A pump lies in the lower half of its seats, and this part closes them from above. Coordinates start at the robot's flange on the tool axis; the pump's axis runs along x at z = 18.

Three posts carry it, at (14.7, ±18, 18) and (−12.5, −18, 31.7), each with a 4.2 mm spigot 1.2 mm high and a pilot for a 2.2 mm screw. The motor's 27.4 mm rubber sleeve, x = 10.5 to 22.5, needs a 27.2 mm seat, and its collar stops at x = 10.5. The head's 30.2 mm boot, flattened to 28.6 mm in height and width, x = −21.5 to −14, needs a 30 mm seat and a front stop.

It also holds a 15 × 8 mm valve, top at z = 32.7, centred at (−1.5, −18.3) with M2 threads 4 mm either side along x, and a board whose back is at y = 15, with holes at x = −16.5 and −3.5, z = 31.7. During assembly a 12 × 26 mm block stands on it, centred on the tool axis; later that block's underside rises to z = 35.5. Quantity: 1,500 a year.

One moulding in PA6-GF30 can close both seats and carry the valve and board, which saves brackets. An arch spans the motor with a 13.6 mm inner radius, 3.1 mm thick at the crown. In front of it runs a 2 mm deck, its top at z = 34.7, so the block finally clears it by 0.8 mm. Two ribs tie deck and arch together.

Under the deck, a lip and a rib reach down to z = 28.5 to stop and press the boot. The arch's front face stops the sleeve's collar. It leans by 3 degrees, because the mould also parts along it.

Each fixing ear is 3 mm thick, with a socket 0.2 mm wider than its spigot, so the spigots set the position and the screws only clamp. The valve hangs from two holes in the deck. The board's screws enter two pads from the side, which costs the mould one slide. Four low walls form the block's nest, with 0.4 mm of play on each side.

CAD program (CadQuery, mm):

```python
"""Strap."""

import math
import cadquery as cq

PUMP_X, PUMP_Z = 7, 18  # the motor's face in the product
HEAD_L = 26
RIB_T = 2
SADDLE_R = 13.6
SADDLE_X0 = 10.5
SADDLE_X1 = 22.5
CRADLE_R, CRADLE_W, LIP_T = 15, 27.2, 1.6
BOOT_SKIRT = 5
BOOT_FLOOR = 2.5
LIP_X = PUMP_X - HEAD_L - BOOT_FLOOR  # the boot's front
CRADLE_X = PUMP_X - HEAD_L + BOOT_SKIRT / 2
DRAFT = 1
ROOT_R = 0.5
DECK_Z, DECK_T, TONGUE_Y, STRAP_LIP_Z = 32.7, 2, 7.5, 28.5
DECK_TOP = DECK_Z + DECK_T
ARCH_R, ARCH_LEAN = 15.4, 3
EAR_D, EAR_T, SPIGOT_D, SPIGOT_H, SPIGOT_PLAY = 6.4, 3, 4.2, 1.2, 0.2
POSTS = [(14.7, -18, PUMP_Z), (14.7, 18, PUMP_Z), (-12.5, -18, DECK_TOP - EAR_T)]  # tops of the three posts that carry the strap
PILOT_D = 1.75
SCREW_HOLE_D = 2.5
NEST_PLAY, NEST_T, NEST_H = 0.4, 1.2, 2.5
HOLDER_L = 12
HOLDER_W = 26
VALVE_X = -1.5
VALVE_Y = -18.3
VALVE_L = 15
VALVE_W = 8
VALVE_SCREW_X = 4
BOARD_Y = 15
BOARD_HOLES = [(16.5, 31.7), (3.5, 31.7)]


def slope(angle):
    return math.tan(math.radians(angle))


def polar(radius, angle):
    return radius * math.cos(math.radians(angle)), radius * math.sin(math.radians(angle))


def rod(d, z0, z1, points):
    """Plain cylinders between two heights."""
    return cq.Workplane("XY", origin=(0, 0, z0)).pushPoints(points).circle(d / 2).extrude(z1 - z0)


def rounded_block(x0, x1, width, radius, taper):
    """A drafted block with round corners, from the deck down to the lip's edge."""
    outline = cq.Sketch().rect(x1 - x0, width).vertices().fillet(radius)
    return (
        cq.Workplane("XY", origin=((x0 + x1) / 2, 0, DECK_Z))
        .placeSketch(outline)
        .extrude(STRAP_LIP_Z - DECK_Z, taper=taper)
    )


def make_cradle():
    """The walls that hold the pump's boot from above: a lip in front of it, a rib over it and two webs between."""
    front, back = LIP_X - LIP_T, CRADLE_X + RIB_T / 2
    return rounded_block(front, back, CRADLE_W, 1.5, DRAFT).cut(
        rounded_block(LIP_X, back - RIB_T, CRADLE_W - 2 * LIP_T, ROOT_R, -DRAFT)
    )


def arch_front(z):
    """The arch's leaning front face, which stops the sleeve's collar and is also the parting of the strap's mould."""
    return SADDLE_X0 - (z - PUMP_Z - SADDLE_R) * slope(ARCH_LEAN), z


def arch_back(z):
    return SADDLE_X1 + 0.3 - (z - PUMP_Z) * slope(DRAFT), z


def make_arch():
    side, rise = polar(ARCH_R, 3)
    shoulder = DECK_TOP - ARCH_R + rise
    foot = side + (shoulder - PUMP_Z) * slope(3)
    low, high = PUMP_Z - 1, DECK_TOP + 1
    side_view = (
        cq.Workplane("XZ")
        .polyline([arch_front(low), arch_back(low), arch_back(high), arch_front(high)])
        .close()
        .extrude(ARCH_R + 5, both=True)
    )
    return (
        cq.Workplane("YZ")
        .moveTo(-side, shoulder)
        .lineTo(-foot, PUMP_Z)
        .lineTo(foot, PUMP_Z)
        .lineTo(side, shoulder)
        .threePointArc((0, DECK_TOP), (-side, shoulder))
        .close()
        .extrude(SADDLE_X1 + 1)
        .intersect(side_view)
    )


def make_deck():
    front_x, front_y, _ = POSTS[-1]
    nose, edge = LIP_X - LIP_T, BOARD_Y - 0.4
    wing = VALVE_Y - VALVE_W / 2 + 0.5
    neck, tongue = HOLDER_L / 2 + 1, SADDLE_X0 + 1.5
    return (
        cq.Workplane("XY", origin=(0, 0, DECK_Z))
        .polyline([
            (nose, edge), (nose, -edge), (front_x, front_y - 2), (VALVE_X - VALVE_L / 2 + 1, wing), (neck, wing),
            (neck, -TONGUE_Y), (tongue, -TONGUE_Y), (tongue, TONGUE_Y), (neck, TONGUE_Y), (neck, edge),
        ])
        .close()
        .extrude(DECK_T)
        .edges("|Z")
        .filter(lambda e: min(abs(e.Center().x - neck), abs(e.Center().x - nose)) < 0.01)
        .fillet(1.5)
    )


def make_strap():
    """Arch over the motor, and a deck that closes the boot's seat and carries the valve, the board and the block's nest"""
    *ears, (front_x, front_y, _) = POSTS
    ear_plates = (
        cq.Workplane("XY", origin=(0, 0, PUMP_Z))
        .pushPoints([(x, y - math.copysign(2, y)) for x, y, _ in ears])
        .slot2D(4 + EAR_D, EAR_D, 90)
        .extrude(EAR_T)
    )
    # pads for the board
    pads = (
        cq.Workplane("XY", origin=(0, 0, DECK_TOP))
        .pushPoints([(-x, BOARD_Y - 2.7) for x, _ in BOARD_HOLES])
        .rect(5, 5.4)
        .extrude(-5.4, taper=DRAFT)
    )
    # the nest, where the block stands until it is raised
    nest = (
        cq.Workplane("XY", origin=(0, 0, DECK_TOP))
        .rarray(HOLDER_L + 2 * NEST_PLAY + NEST_T, 1, 2, 1)
        .rect(NEST_T, 7)
        .extrude(NEST_H)
    )
    nest_ends = (
        cq.Workplane("XY", origin=(0, 0, DECK_TOP))
        .rarray(1, HOLDER_W + 2 * NEST_PLAY + NEST_T, 1, 2)
        .rect(7, NEST_T)
        .extrude(NEST_H)
    )
    # ribs tie the deck to the arch
    ribs = (
        cq.Workplane("XY", origin=(HOLDER_L / 2 + 1, 0, DECK_Z + 1))
        .rarray(1, 5.6, 1, 2)
        .box(9, 1.4, NEST_H + 0.5, centered=(False, True, False))
    )
    strap = (
        make_arch()
        .union(ear_plates)
        .union(make_deck())
        .union(rod(EAR_D, DECK_TOP - EAR_T, DECK_TOP, [(front_x, front_y)]))
        .union(make_cradle())
        .union(pads)
        .union(nest)
        .union(nest_ends)
        .union(ribs)
    )

    valve_screws = [(VALVE_X - VALVE_SCREW_X, VALVE_Y), (VALVE_X + VALVE_SCREW_X, VALVE_Y)]
    pilots = (
        cq.Workplane("XZ", origin=(0, BOARD_Y, 0))
        .pushPoints([(-x, z) for x, z in BOARD_HOLES])
        .circle(PILOT_D / 2)
        .extrude(5.5)
    )
    saddle = (
        cq.Workplane("YZ", origin=(SADDLE_X0 - 1, 0, PUMP_Z))
        .circle(SADDLE_R)
        .extrude(SADDLE_X1 - SADDLE_X0 + 2)
    )
    boot_l = BOOT_FLOOR + BOOT_SKIRT + 1
    boot = (
        cq.Workplane("YZ", origin=(LIP_X, 0, PUMP_Z))
        .circle(CRADLE_R)
        .extrude(boot_l)
        .cut(
            cq.Workplane("XY", origin=(LIP_X, 0, DECK_Z))
            .box(boot_l, CRADLE_W, DECK_T, centered=(False, True, False))
        )
    )
    strap = (
        strap.cut(rod(2.4, DECK_Z, DECK_TOP, valve_screws))
        .cut(pilots)
        .cut(saddle)
        .cut(boot)
    )
    for x, y, top in POSTS:
        strap = strap.cut(rod(SCREW_HOLE_D, top, top + EAR_T, [(x, y)]))
        strap = strap.cut(rod(SPIGOT_D + SPIGOT_PLAY, top, top + SPIGOT_H + 0.2, [(x, y)]))
    return strap


result = make_strap()
```
